- Needed: 200 a year, one for each drone.
- The part joins a battery lid to its hinge pin and swings with the lid through 110°.
- Datum: top of the hull's rim, on the centre line; y rearward from the hull's axis, z up.
- Pin: 3 mm steel, across at y 187, z 5.2, fixed in the base.
- Base: two knuckles 18 apart on the pin. Between them a bridge, with its top at z 2, runs from y 181.5 to 193. In front of the bridge the rim is bare at z 0.
- Lid ring: underside at z 4, outer radius 178.35, holes for M2.5 screws at x ±4.5, y 173. The screws' heads, 1.4 high, come from below.
- Gasket: reaches out to radius 168.
- Load: up to 43 N at the pin.

Only 2 mm lie between the base's bridge and the lid ring, which sets the leaf's thickness: 1.8, from z 2.2 to 4. The gasket lifts the lid while the pin holds the leaf down, so the leaf bends most at its screws, 14 from the pin, where their holes leave 12 of its width: 43 × 14 / 6.5 = 93 MPa, which half-hard brass bears easily.

C360 also runs well on a steel pin without grease. The section is constant, so I profile and ream it on end, then face it to a width of 17.8. That leaves 0.1 a side between the base's knuckles.

The knuckle has a radius of 3 and a bore of 3.05, so the leaf turns on the pin while the base grips it. A 2.2 fillet joins the knuckle to the leaf's top. The front edge at y 168.5 stays off the gasket. Two 2.9 holes take the screws, whose heads still clear the rim by 0.8.

The part in CadQuery (millimetres):

```python
"""Hinge leaf."""

import math

import cadquery as cq

GLUE = 0.1  # here the leaf's play on each side, between the base's knuckles
CLEAR = {2: 2.4, 2.2: 2.6, 2.5: 2.9, 3: 3.4, 4: 4.5, 5: 5.3}  # clearance holes
LID_GAP = 4
HINGE_Y, HINGE_Z = 187, 5.2  # its axis, over the rim
HINGE_LEAF_W = 18
HINGE_ROOT = 168.5
HINGE_SCREW_Y = 173
HINGE_LEAF_BORE = 3.05
KNUCKLE_R = 3
NECK_R = 2.2  # fillet between the leaf's top and the knuckle

LID_HINGE_SCREWS = [(side * HINGE_LEAF_W / 4, HINGE_SCREW_Y) for side in (-1, 1)]
LEAF_UNDERSIDE = HINGE_Z - KNUCKLE_R


def leaf_section():
    # the neck fillet's centre, from the hinge axis
    dz = LID_GAP + NECK_R - HINGE_Z
    dy = -math.sqrt((KNUCKLE_R + NECK_R) ** 2 - dz**2)
    k = KNUCKLE_R / (KNUCKLE_R + NECK_R)
    return (
        cq.Workplane("YZ")
        .moveTo(HINGE_ROOT, LEAF_UNDERSIDE)
        .lineTo(HINGE_Y, LEAF_UNDERSIDE)
        .threePointArc(
            (HINGE_Y + KNUCKLE_R, HINGE_Z), (HINGE_Y + k * dy, HINGE_Z + k * dz)
        )
        .tangentArcPoint((HINGE_Y + dy, LID_GAP), relative=False)
        .lineTo(HINGE_ROOT, LID_GAP)
        .close()
        .moveTo(HINGE_Y, HINGE_Z)
        .circle(HINGE_LEAF_BORE / 2)
    )


leaf = (
    leaf_section()
    .extrude(HINGE_LEAF_W / 2 - GLUE, both=True)
    .copyWorkplane(cq.Workplane("XY", origin=(0, 0, LID_GAP)))
    .pushPoints(LID_HINGE_SCREWS)
    .hole(CLEAR[2.5], LID_GAP)
)

result = leaf
```
